Where a drone's folding arm begins, three leads enter a metal bore of 29 mm, 18 mm deep, and must neither chafe on it nor slide through it. With the bore's mouth and axis as datum, the leads are 6, 4 and 6 mm thick, stand 6.5 mm apart in a row parallel to the hinge, 2 mm to one side of the axis, and have plugs or lugs already fitted at their ends. The mouth opens in the floor of a slot 30 mm high; the hinge's axis is 22 mm in front of it and 12 mm to the side of the bore's axis, on the side away from the leads, and as the arm turns through 125° the leads swing across the mouth. Spray, dust and washing water reach it, and 4,000 a year are needed.

Gripping and guiding want different places. The leads bend at the mouth, so they must be held deeper in, where they lie straight. That makes a cup: its floor, 6 mm thick, begins 11 mm inside the bore and has holes 0.4 mm smaller than the leads. In front of it the hollow widens to a rounded mouth, so a swinging lead lies on rubber and never on the metal's edge.

The outside is 29.5 mm, a press fit in the bore, and tapers slightly for the mould and for starting it. A 1.5 mm flange stops it at the mouth. It is 29.8 mm high, so it fits the slot and can't turn, which keeps the leads in line.

One slit runs through all three holes to the rim, because the plugs wouldn't pass. EPDM stands weather and watery fertiliser; it is compression-moulded, with the core forming the cup.

The model, in build123d:

```python
"""Root grommet. A cup that lines the root's bore, whose mouth is z = 0; its floor grips the leads, so that they don't slide through it."""

import math
from build123d import *

CUT = Mode.SUBTRACT
PIN_DRAFT = 0.6
LEAD_D = 6
SIGNAL_D = 4
LEAD_GRIP = 0.4
SLIT = 0.8
ARM_LANES = (-14, 6.5)  # the leads stand one above the other in the root: where, and how far apart
TUBE_OFFSET = 12
TUBE_FROM = 40
ROOT_FORK = 22
ROOT_SLOT = 30
ROOT_BORE = 29


def corner_arcs(points, r=0):
    """For each corner (x, y) or (x, y, radius) of an outline: where its arc starts, its middle, its end, and its radius (negative clockwise)."""
    spots, out = [Vector(p[0], p[1]) for p in points], []
    for k, here in enumerate(spots):
        radius = points[k][2] if len(points[k]) > 2 else r
        back, on = (spots[k - 1] - here).normalized(), (spots[(k + 1) % len(spots)] - here).normalized()
        half = math.radians(back.get_angle(on)) / 2
        reach = radius / math.tan(half)
        middle = here + (back + on).normalized() * (radius / math.sin(half) - radius) if radius else here
        out.append((here + back * reach, middle, here + on * reach, math.copysign(radius, on.cross(back).Z)))
    return out


def laid(wire, z, on):
    face = Face(wire)
    return (on.location if isinstance(on, Plane) else on) * Pos(0, 0, z) * (face if face.normal_at().Z > 0 else -face)


def outline(points, r=0, z=0, on=Plane.XY):
    arcs, edges = corner_arcs(points, r), []
    for (a, middle, b, radius), following in zip(arcs, arcs[1:] + arcs[:1]):
        if radius:
            edges.append(Edge.make_three_point_arc(a, middle, b))
        if (following[0] - b).length > 1e-6:
            edges.append(Edge.make_line(b, following[0]))
    return laid(Wire(edges), z, on)


def box_points(w, h, r=0, at=(0, 0)):
    return [(at[0] + sx * w / 2, at[1] + sy * h / 2, r) for sx, sy in ((-1, -1), (1, -1), (1, 1), (-1, 1))]


def oblong(w, h, r=0, at=(0, 0), z=0, on=Plane.XY):
    return outline(box_points(w, h, r, at), z=z, on=on)


def disc(d, at=(0, 0), z=0, on=Plane.XY):
    return laid(Wire.make_circle(d / 2, Plane((at[0], at[1], 0))), z, on)


def half_section(points):
    """Half of a round piece, (radius, z), to revolve about Z."""
    return outline(points, on=Plane.XZ)


ROOT_CUP = (1.5, 11, TUBE_FROM - ROOT_FORK - 1)  # its flange; where its floor begins and ends

(flange, floor, end), r, (x, pitch) = ROOT_CUP, ROOT_BORE / 2, ARM_LANES
with BuildPart() as cup:
    extrude(disc(ROOT_BORE + 0.5), end, taper=PIN_DRAFT)
    extrude(-oblong(ROOT_BORE + 6, ROOT_SLOT - 0.2, r), flange)
    revolve(half_section([(0, -flange - 1), (r, -flange - 1), (r, -flange), (r - 1.5, -flange, 1.2), (r - 2.5, floor, 2), (0, floor)]), Axis.Z, mode=CUT)
    extrude([disc(d - LEAD_GRIP, (x + TUBE_OFFSET, k * pitch)) for k, d in enumerate((LEAD_D, SIGNAL_D, LEAD_D), -1)], end, mode=CUT)
    extrude(oblong(SLIT, ROOT_BORE, at=(x + TUBE_OFFSET, r - pitch)), end, both=True, mode=CUT)

result = cup.part
```
